Datum: the centre of a fixed 1.2 mm pivot pin; z along the lever when upright, x forward.
- Turns the pull of an elastic cord into a push on a regulator's slider.
- The slider carries a 2 mm cross pin at z = 7. Its centre moves from x = −2.25 to +4.25. The lever should stand upright with the pin at x = 1, the balance point.
- The lever drops in from above, through a 3 mm wide slot in the slider, to lugs 3 mm apart. Pivot pin and cross pin are pushed in after it.
- A knotted eye of 1.2 to 1.5 mm silicone cord pulls forward at z = 17.5 with up to 1.24 N.
- A 0.5 mm rubber band pulls back at z = 18.5 with about 0.16 N. It is changed without tools.
- 100 a year.

The arms of 17.5 and 7 mm give 2.5 to 1, so 1.24 N becomes 3.1 N at the pin. Loads this small don't size the part; its slots do. I print it flat in PA12, 2.5 mm thick, which leaves 0.25 mm each side in the 3 mm slots. The hub is drilled to 1.25 mm for the pivot pin.

The pin runs in a window 2.3 mm wide. The window's rear flank lies on a line through the pivot, so with the 1 mm radius pin at x = 1 the lever is upright. Over the stroke the pin's centre wanders from 6.9 to 8.1 mm along the lever, and the window is long enough for that.

At the top, a 2 mm neck under a 3.6 mm head is an open hook for both cord and band.

The part in FreeCAD (millimetres):

```python
"""Lever. From its fulcrum up along Z: hub, the window whose rear flank pushes the pull pin, and a neck that is an open hook for link and return band"""

import FreeCAD as App
import Part
from FreeCAD import Vector

FULCRUM_BORE = 1.25
FULCRUM_MOUTH = 1.6
LEVER_W = 3.2
LEVER_T = 2.5
LEVER_NECK_D = 2
LEVER_HEAD_D = 3.6
HEAD_T = 1
WINDOW_W, WINDOW_Z, WINDOW_WALL = 2.3, (6.5, 8.5), 1.2  # the window round the pull pin, from the fulcrum
LEVER_NECK = (16.5, 19)


def upright(x, r, low, high, top_round=True):
    """A plate of the lever's thickness, 2 * r wide about x, with a round end below low and, if asked, above high"""
    y = -LEVER_T / 2
    a, b = Vector(x - r, y, low), Vector(x + r, y, low)
    c, d = Vector(x + r, y, high), Vector(x - r, y, high)
    top = Part.Arc(c, Vector(x, y, high + r), d) if top_round else Part.LineSegment(c, d)
    outline = [Part.Arc(a, Vector(x, y, low - r), b), Part.LineSegment(b, c), top, Part.LineSegment(d, a)]
    return Part.Face(Part.Wire([e.toShape() for e in outline])).extrude(Vector(0, LEVER_T, 0))


shoulder, neck_end = LEVER_NECK
part = upright(0, LEVER_W / 2, 0, shoulder, top_round=False)
part = part.fuse(upright(WINDOW_W / 2, WINDOW_W / 2 + WINDOW_WALL, *WINDOW_Z)).removeSplitter()
part = part.cut(upright(WINDOW_W / 2, WINDOW_W / 2, *WINDOW_Z))

mouth = Vector(0, LEVER_T / 2, 0)
part = part.cut(Part.makeCylinder(FULCRUM_BORE / 2, LEVER_T + 1, mouth, Vector(0, -1, 0)))
part = part.cut(Part.makeCone(FULCRUM_MOUTH / 2, FULCRUM_BORE / 2, (FULCRUM_MOUTH - FULCRUM_BORE) / 2, mouth, Vector(0, -1, 0)))

for z, d, height in ((shoulder, LEVER_NECK_D, neck_end - shoulder), (neck_end, LEVER_HEAD_D, HEAD_T)):
    part = part.fuse(Part.makeCylinder(d / 2, height, Vector(0, 0, z)))
part = part.removeSplitter()

top_edges = [e for e in part.Edges if e.CenterOfMass.z > neck_end + 0.9 * HEAD_T]
part = part.makeFillet(HEAD_T / 2, top_edges)

result = part
Part.show(result)
```
